Two of these clamps grip the lower yoke of a column transformer and are also its feet; 600 are made a year. Datum is the middle of the face against the yoke, x along it, z away from the coils. The yoke is 70 high, starting level with the clamp's coil-side face, and must stand clear of the base rails below. M10 yoke bolts pass at x ±135. All other bolts lie 20 out from the datum face: on the coil side M10 tie rods at x ±163, M8 bracket bolts at ±205 and one M8 cable bracket at −136; on the base side M10 foot bolts at ±205. Guide-rod bolts with 18 mm washers sit at x ±205, 48 out, and must pass its edge. The unit weighs about 125 kg, some 310 N a foot. It stands indoors.

One part has to press on the yoke, take upright tie rods and stand on bolted feet. A rolled channel offers those three faces ready made, so this is 80 × 35 × 4 S235 channel, sawn to 450 mm, drilled and zinc plated.

The 80 mm height leaves 10 mm between the yoke and the base rails. The 35 mm flange stops 4 mm short of the guide-rod washers. At 450 long, the outermost holes keep 20 mm to the ends.

Even if a foot's whole load bore at its bolt and not under the web, 310 N × 18 mm on a strip 35 wide and 4 thick would give about 60 MPa, a quarter of the yield strength.

Holes are 11 mm for M10 and 9 mm for M8. Each goes through one wall only, so nuts and washers can sit inside the channel.

The part in build123d (millimetres):

```python
"""Regulator clamp lower."""

from functools import cache
from build123d import *

RIGHT, LEFT, REAR, FRONT, UP, DOWN = (Vector(v) for v in ((1, 0, 0), (-1, 0, 0), (0, 1, 0), (0, -1, 0), (0, 0, 1), (0, 0, -1)))
BOTH = (-1, 1)
ORIGIN = [(0, 0, 0)]
CLEAR = {3: 3.4, 4: 4.5, 5: 5.5, 6: 6.6, 8: 9, 10: 11, 12: 13.5}
REG_CHANNEL, REG_CLAMP_L, REG_GAUGE = (80, 35, 4), 450, 20
REG_BOLT_X = 135
REG_TIE_X = 163
ROD_X = 205
REG_LEAD_X = 136  # cable bracket's hole, toward -x; both clamps have it, and one of the two carries the bracket


def at(point, z=UP, x=None):
    """The place of a piece whose own z and x axes point these ways."""
    return Location(Plane(origin=point, x_dir=x if x is not None else REAR if abs(z.X) > 0.5 else RIGHT, z_dir=z))


def span(size, middle=0):
    return middle - size / 2, middle + size / 2


def patch(u, v, mode=Mode.ADD):
    """Sketches a rectangle between two pairs of limits."""
    with Locations((sum(u) / 2, sum(v) / 2)):
        Rectangle(abs(u[1] - u[0]), abs(v[1] - v[0]), mode=mode)


def boss(d, length, points=ORIGIN, way=UP, mode=Mode.ADD):
    """A cylinder from each point."""
    with Locations(*[at(p, way) for p in points]):
        Cylinder(d / 2, length, align=(Align.CENTER, Align.CENTER, Align.MIN), mode=mode)


def drill(d, depth, points=ORIGIN, way=UP):
    boss(d, depth, points, way, Mode.SUBTRACT)


def rolled_channel(section, length):
    """Along x about the middle of its web's back, with the flanges toward +y."""
    height, flange, wall = section
    with BuildPart() as channel:
        with BuildSketch(Plane.YZ):
            patch((0, flange), span(height))
            patch((wall, flange), span(height - 2 * wall), Mode.SUBTRACT)
        extrude(amount=length / 2, both=True)
    return channel.part


def regulator_clamp(outer_x, outer_size):
    """The flange toward -z faces the coils."""
    height, _, wall = REG_CHANNEL
    with BuildPart() as clamp:
        add(rolled_channel(REG_CHANNEL, REG_CLAMP_L))
        drill(CLEAR[10], wall, [(s * REG_BOLT_X, 0, 0) for s in BOTH], REAR)
        drill(CLEAR[10], wall, [(s * REG_TIE_X, REG_GAUGE, -height / 2) for s in BOTH])
        drill(CLEAR[8], wall, [(s * ROD_X, REG_GAUGE, -height / 2) for s in BOTH])
        drill(CLEAR[outer_size], wall, [(s * outer_x, REG_GAUGE, height / 2) for s in BOTH], DOWN)
    return clamp.part


@cache
def make_regulator_clamp_lower():
    with BuildPart() as clamp:
        add(regulator_clamp(ROD_X, 10))
        drill(CLEAR[8], REG_CHANNEL[2], [(-REG_LEAD_X, REG_GAUGE, -REG_CHANNEL[0] / 2)])
    return clamp.part


result = make_regulator_clamp_lower()
```
